- Closes the motor side of a small gear case and carries the rear ends of four shafts. Datum: joint face, z = 0, positive into the case; rotor axis at (0, 0).
- Case: 65 mm bore, with a seat at z = 6.5; two M3 countersunk screws at 168° and 340°, two 3 mm dowels at 190° and 276°, all on a 56.5 mm circle.
- Bushes 8 x 4 mm, from z = 0.5, at (-4.33, -12.58) and (10.06, -11.95), the second under 175 N.
- Bushes 10 x 6 mm, from z = 0.5, at (16.05, 3.75) and (0, 15), the latter under 242 N.
- Steel thrust washers, 0.5 mm thick, lie on the bushes' upper ends: 8 mm across at z = 4.5 on the small ones, 12 mm across at z = 6.5 on the large.
- A wheel 21.9 mm across turns on the first shaft; its rear face is at z = 5.2.
- The motor's 6.7 mm pinion passes through at (0, 0).
- Motor side: a rim, 60 to 65 mm across, reaches z = 3; inside it, a wall at z = -0.6.
- 40 N axial push; grease. Yearly need: 30,000.

The first wheel lies 1.3 mm below the plate's seat, so a flat plate would foul it. I sink a dish to z = 4.5 under the wheel and carry the metal round behind it, which keeps a 2.5 mm floor. The small bushes end flush with that floor.

The disc is 64.6 mm across and 3.2 mm thick, and stops 0.3 mm short of the motor's rim. Bosses with 2.4 mm walls reach down to z = 0.5 inside the rim, so the bushes get their full length without making the whole plate thick.

Dish, bosses and disc in one piece suit an A380 die casting with 3° draft. Seat, bush bores and dowel holes are finished in one set-up, because the shafts' alignment depends on them.

The dowels do the locating, in 3.02 mm holes; their uneven spacing lets the plate fit only one way. The screws have 3.4 mm clearance holes. A 9 mm hole clears the pinion by 1.1 mm all round.

The part in FreeCAD (millimetres):

```python
"""Bearing plate."""

import math

import FreeCAD as App
import Part
from FreeCAD import Vector


def polar(radius, angle, about=(0, 0)):
    return (about[0] + radius * math.cos(math.radians(angle)), about[1] + radius * math.sin(math.radians(angle)))


OFFSET = 15  # output axis above the rotor's
EDGE = 0.3  # chamfer of shaft ends and small holes
STEEP_DRAFT = 3  # short bosses and ribs
CAST_R = 1.2


class Ring:
    def __init__(self, bore, outer, width):
        self.bore = bore
        self.outer = outer
        self.width = width


SMALL_BUSH = Ring(4, 8, 4)
LARGE_BUSH = Ring(6, 10, 6)
SMALL_WASHER = Ring(4, 8, 0.5)  # DIN 988
DOWEL_D = 3
PLATE_SCREW_HEAD = 6.72
M3_CLEARANCE = 3.4
SPIGOT_H = 3
WALL = 2.5


class Gear:
    def __init__(self, module, teeth, shift, helix=0):
        self.module = module
        self.teeth = teeth
        self.shift = shift
        self.helix = helix  # + is right-handed

    @property
    def pitch_r(self):
        return self.module * self.teeth / 2 / math.cos(math.radians(self.helix))

    @property
    def tip_d(self):
        return 2 * (self.pitch_r + self.module * (1 + self.shift))


class Stage:
    """One mesh. The wheel's shift is the pinion's, negative, so the centre distance stays standard."""

    def __init__(self, pinion, teeth, width, bore):
        self.pinion = pinion
        self.teeth = teeth
        self.width = width
        self.bore = bore

    @property
    def wheel(self):
        return Gear(self.pinion.module, self.teeth, -self.pinion.shift, -self.pinion.helix)

    @property
    def centres(self):
        return self.pinion.pitch_r + self.wheel.pitch_r


STAGE_1 = Stage(Gear(0.5, 10, 0.4, 20), teeth=40, width=4, bore=6)
STAGE_2 = Stage(Gear(0.6, 16, 0.2), teeth=32, width=5, bore=6)
STAGE_3 = Stage(Gear(0.7, 12, 0.35), teeth=36, width=7, bore=9)
STAGE_4 = Stage(Gear(0.8, 14, 0.3), teeth=35, width=10, bore=10.5)  # 4 x 2 x 3 x 2.5 = 60


def heading(start, end):
    return math.degrees(math.atan2(end[1] - start[1], end[0] - start[0]))


def between(first, to_first, second, to_second):
    """The axis that lies at these centre distances from two others."""
    apart = math.dist(first, second)
    corner = math.acos((to_first**2 + apart**2 - to_second**2) / (2 * to_first * apart))
    return polar(to_first, heading(first, second) - math.degrees(corner), first)


ROTOR_AT = (0, 0)
OUTPUT_AT = (0, OFFSET)
A_AT = polar(STAGE_1.centres, 251)
B_AT = polar(STAGE_2.centres, 2.5, A_AT)
C_AT = between(B_AT, STAGE_3.centres, OUTPUT_AT, STAGE_4.centres)
BOSS_WALL = 2.4
LUG_CIRCLE = 56.5
SCREWS_AT = [polar(LUG_CIRCLE / 2, angle) for angle in (168, 340)]
DOWELS_AT = [polar(LUG_CIRCLE / 2, angle) for angle in (190, 276)]  # unevenly spaced: the plate fits one way only
PLATE_D = 64.6
PLATE_BOSS_Z = 0.5
PLATE_Z = SPIGOT_H + 0.3
PLATE_TOP = PLATE_BOSS_Z + LARGE_BUSH.width
DISH_Z = PLATE_BOSS_Z + SMALL_BUSH.width  # floor of the dish under the first wheel
DISH_CLEAR = 0.8
PINION_HOLE = 9
PLATE_SCREW_HOLE, DOWEL_SLIP = M3_CLEARANCE, 0.02
BUSHES = [(A_AT, SMALL_BUSH), (B_AT, SMALL_BUSH), (C_AT, LARGE_BUSH)]
PLATE_BUSHES = [*BUSHES, (OUTPUT_AT, LARGE_BUSH)]
UP, DOWN = Vector(0, 0, 1), Vector(0, 0, -1)


def lean(depth, draft):
    return depth * math.tan(math.radians(draft))


def arc(centre, radius, start, sweep, z):
    """An arc about centre at height z. A positive sweep runs anticlockwise."""
    points = [Vector(*polar(radius, start + sweep * t, centre), z) for t in (0, 0.5, 1)]
    return Part.Arc(*points).toShape()


def plate_dish(z, grown=0, spread=0):
    """The dish that clears the first wheel and holds the bushes of shafts A and B.

    grown enlarges the circles before their corners are rounded, spread offsets the rounded outline.
    """
    wheel = (A_AT, STAGE_1.wheel.tip_d / 2 + DISH_CLEAR + grown)
    washer = (B_AT, SMALL_WASHER.outer / 2 + DISH_CLEAR + grown)
    pinion = (ROTOR_AT, PINION_HOLE / 2 + DISH_CLEAR + grown)
    circles = [wheel, washer, wheel, pinion]  # anticlockwise along the outline
    count = len(circles)
    fillets = []
    for i in range(count):
        (at, r), (next_at, next_r) = circles[i], circles[(i + 1) % count]
        fillets.append(between(at, r + CAST_R, next_at, next_r + CAST_R))

    edges = []
    for i, (at, r) in enumerate(circles):
        next_at = circles[(i + 1) % count][0]
        start, end = heading(at, fillets[i - 1]), heading(at, fillets[i])
        edges.append(arc(at, r + spread, start, (end - start) % 360, z))
        start, end = heading(fillets[i], at), heading(fillets[i], next_at)
        edges.append(arc(fillets[i], CAST_R - spread, start, -((start - end) % 360), z))
    return Part.Wire(edges)


def cored(grown, z, depth, angle):
    """A solid of the dish's outline from z up, widening upward by that draft angle."""
    return Part.makeLoft([plate_dish(z, grown), plate_dish(z + depth, grown, lean(depth, angle))], True, True)


def countersunk(radius, sink_radius, depth, at, direction):
    """The cutter of a hole with a 90 degree countersink, from its mouth along direction."""
    sink = sink_radius - radius
    cone = Part.makeCone(sink_radius, radius, sink, at, direction)
    return cone.fuse(Part.makeCylinder(radius, depth - sink, at + direction * sink, direction))


thickness = PLATE_TOP - PLATE_Z
plate = Part.makeCone(PLATE_D / 2 - lean(thickness, STEEP_DRAFT), PLATE_D / 2, thickness, Vector(0, 0, PLATE_Z))
bosses = [cored(2, DISH_Z - WALL, PLATE_Z - DISH_Z + WALL, STEEP_DRAFT)]
for at, bush in PLATE_BUSHES:
    r = bush.outer / 2 + BOSS_WALL
    height = PLATE_Z - PLATE_BOSS_Z
    bosses.append(Part.makeCone(r, r + lean(height, STEEP_DRAFT), height, Vector(*at, PLATE_BOSS_Z)))
plate = plate.multiFuse(bosses).removeSplitter()

plate = plate.cut(cored(0, DISH_Z, PLATE_TOP - DISH_Z, STEEP_DRAFT))
for at, bush in PLATE_BUSHES:
    mouth = Vector(*at, PLATE_BOSS_Z + bush.width)
    plate = plate.cut(countersunk(bush.outer / 2, bush.outer / 2 + EDGE, bush.width, mouth, DOWN))
plate = plate.cut(
    Part.makeCone(PINION_HOLE / 2 + lean(WALL, STEEP_DRAFT), PINION_HOLE / 2, WALL, Vector(*ROTOR_AT, DISH_Z - WALL))
)
for at in DOWELS_AT:
    mouth = Vector(*at, PLATE_TOP)
    plate = plate.cut(countersunk((DOWEL_D + DOWEL_SLIP) / 2, DOWEL_D / 2 + EDGE, thickness, mouth, DOWN))
for at in SCREWS_AT:
    mouth = Vector(*at, PLATE_Z)
    plate = plate.cut(countersunk(PLATE_SCREW_HOLE / 2, PLATE_SCREW_HEAD / 2, thickness, mouth, UP))

result = plate.removeSplitter()
Part.show(result)
```
